- Horizontal member across the back of a cabinet stand. Two of them, one above the other, hold the sides upright; 1,200 a year.
- Datum: the middle of the stand's width.
- Sides: flat faces 650 mm either side of the datum. A bolt at the centre of each beam end draws it up.
- An end plate closes each end of the beam and forms the seat against the side. It stands 2.5 mm out of the beam, to leave a corner for its weld.
- A welded joint crosses that face 25 mm behind the bolt's axis; the beam must stay in front of it.
- Diagonals between the two beams meet the lower one 610 mm and the upper one 300 mm either side of the datum.
- Load at each end: 550 N of push or pull along the beam, and up or down 240 N on the upper beam and 530 N on the lower.
- The whole stand may weigh 40 kg, so mass counts here.
- Liquid from washing leaves through the end plates.

The forces are small. Along the beam, 550 N on 225 mm² is under 3 MPa. The worst bending is in the upper beam, where a diagonal meets it: 240 N x 350 mm over 2,750 mm³ is about 30 MPa. So the wall can be thin, and I use 40 x 40 x 1.5 mm tube in S235. Each beam weighs 2.3 kg, where a 2 mm wall would make it 3.0 kg.

The 40 mm section reaches 20 mm behind the bolt's axis and clears the welded joint by 5 mm.

The length is 1,300 mm less 2.5 mm at each end, or 1,295 mm. The beam is simply sawn square and has no holes, because the end plates drain it. The welding jig sets the width over the end plates, so the saw cut does not have to. It is powder coated with the rest of the rear frame.

The part in FreeCAD (millimetres):

```python
"""Rear beam."""

import FreeCAD as App
import Part
from FreeCAD import Vector

TUBE = 40
WALL = 2  # side frames
LIGHT_WALL = 1.5  # rear frame
LEG_WALL = 2.5  # in S355 it bears the clamp washers
HEAVY_WALL = 3  # runners, where a foot loads the middle of one wall
CORNERS = {LIGHT_WALL: 3, WALL: 3, LEG_WALL: 5, HEAVY_WALL: 4}  # outside radius for each wall
WIDTH = 1380
PLATE_PROUD = 2.5  # leaves a corner for the weld, clear of the seat
INNER_X = WIDTH / 2 - TUBE
BEAM_L = 2 * (INNER_X - PLATE_PROUD)


def rounded_bar(length, width, height, radius):
    bar = Part.makeBox(length, width, height, Vector(-length / 2, -width / 2, -height / 2))
    along_x = [e for e in bar.Edges if abs(e.tangentAt(e.FirstParameter).x) > 0.9]
    return bar.makeFillet(radius, along_x)


def tube(length, width, height, wall):
    outside = rounded_bar(length, width, height, CORNERS[wall])
    inside = rounded_bar(length, width - 2 * wall, height - 2 * wall, CORNERS[wall] - wall)
    return outside.cut(inside)


beam = tube(BEAM_L, TUBE, TUBE, LIGHT_WALL)

result = beam
Part.show(result)
```
